- Closes the underside of a grab's frame, shields the cylinder above it from rubble, and ties the side plates together.
- Datum: the middle of the hinge line, which is 588 mm long between hinge axes.
- Hinge bosses: 120 mm in diameter, 126 to 189 mm to the front and rear of the middle.
- Side plates, 15 mm thick, stand on it with their inner faces 148 mm from the middle. Their lower edges are 96 mm below the datum.
- The closing linkage swings and is fitted through the frame's underside, within 138 mm of the middle to front and rear. Everything left of 70 mm and right of 180 mm must stay open for it.
- A 700 kg load knocked up against its middle counts as 21 kN.
- 150 a year, always in dirt.

One folded plate can be both shield and tie. The flat middle lies under the side plates; at 206 mm each side it bends up by 24 degrees and runs to the bosses. Folding saves two welded seams that would lie across the tie.

Two cut-outs, 286 mm wide, let the linkage through with about 5 mm on each side. They leave a solid middle from 64 mm left to 170 mm right. Past that, only 40 mm strips go on to the bosses. Each strip shows 5 mm inside its side plate and 20 mm outside, as ledges for the welds.

The middle spans 296 mm between the side plates. With 21 kN at its centre, 12 mm plate reaches 21,000 x 296 / 4 / (234 x 12² / 6) = 277 MPa, below the 355 of S355. The inner bend radius is 24 mm, twice the thickness, so that the plate folds without cracking. The cut-outs are lasered first, with 12 mm corners.

The model, in FreeCAD:

```python
"""Belly. From the middle of the hinge line, x runs to the right, y up and z to the front."""

import math
import FreeCAD as App
import Part
from FreeCAD import Vector


def polar(centre, radius, angle):
    return centre[0] + radius * math.cos(math.radians(angle)), centre[1] + radius * math.sin(math.radians(angle))


def heading(a, b):
    return math.degrees(math.atan2(b[1] - a[1], b[0] - a[0]))


HINGE_X, HINGE_Z = 294, 506
BOSS_R = 60
BELLY_Z, BELLY_T, BELLY_X, BELLY_ANGLE, BELLY_R, BELLY_Y = 398, 12, 206, 24, 24, 183
BELLY_NOTCH_Y, BELLY_FROM, BELLY_TO = 143, -64, 170  # open for the link and the levers
KNEE = (BELLY_X, BELLY_Z + BELLY_T - HINGE_Z)
KNEE_OFF = math.radians(heading(KNEE, (HINGE_X, 0)) - BELLY_ANGLE)
KNEE_SPAN = math.dist(KNEE, (HINGE_X, 0))
BELLY_RISE = KNEE_SPAN * math.cos(KNEE_OFF) - math.sqrt(BOSS_R**2 - (KNEE_SPAN * math.sin(KNEE_OFF)) ** 2)  # from the knee to the boss


def belly_knee(radius):
    """A bend of the belly, with the inner one's centre."""
    centre = BELLY_X - BELLY_R * math.tan(math.radians(BELLY_ANGLE / 2)), KNEE[1] + BELLY_R
    return [polar(centre, radius, angle - 90) for angle in (0, BELLY_ANGLE / 2, BELLY_ANGLE)]


def place(points, side):
    """The points at the back of the belly, on the right (1) or the left (-1)."""
    return [Vector(side * x, y, -BELLY_Y) for x, y in points]


def notch(x):
    """A rounded opening through the belly, from x to x + 2 * HINGE_X."""
    box = Part.makeBox(2 * HINGE_X, HINGE_Z, 2 * BELLY_NOTCH_Y, Vector(x, -HINGE_Z, -BELLY_NOTCH_Y))
    return box.makeFillet(BELLY_T, [e for e in box.Edges if e.BoundBox.YLength > HINGE_Z / 2])


end = polar(KNEE, BELLY_RISE, BELLY_ANGLE)
under = belly_knee(BELLY_R + BELLY_T) + [polar(end, BELLY_T, BELLY_ANGLE - 90)]
over = belly_knee(BELLY_R) + [end]

# anticlockwise from the middle of the underside
a, b, c, d = place(under, 1)
h, g, f, e = place(over, 1)
i, j, k, l = place(over, -1)
p, o, n, m = place(under, -1)
curves = [
    Part.Arc(a, b, c),
    Part.LineSegment(c, d),
    Part.LineSegment(d, e),
    Part.LineSegment(e, f),
    Part.Arc(f, g, h),
    Part.LineSegment(h, i),
    Part.Arc(i, j, k),
    Part.LineSegment(k, l),
    Part.LineSegment(l, m),
    Part.LineSegment(m, n),
    Part.Arc(n, o, p),
    Part.LineSegment(p, a),
]
profile = Part.Face(Part.Wire([curve.toShape() for curve in curves]))
belly = profile.extrude(Vector(0, 0, 2 * BELLY_Y))
belly = belly.cut(notch(BELLY_FROM - 2 * HINGE_X)).cut(notch(BELLY_TO))

result = belly
Part.show(result)
```
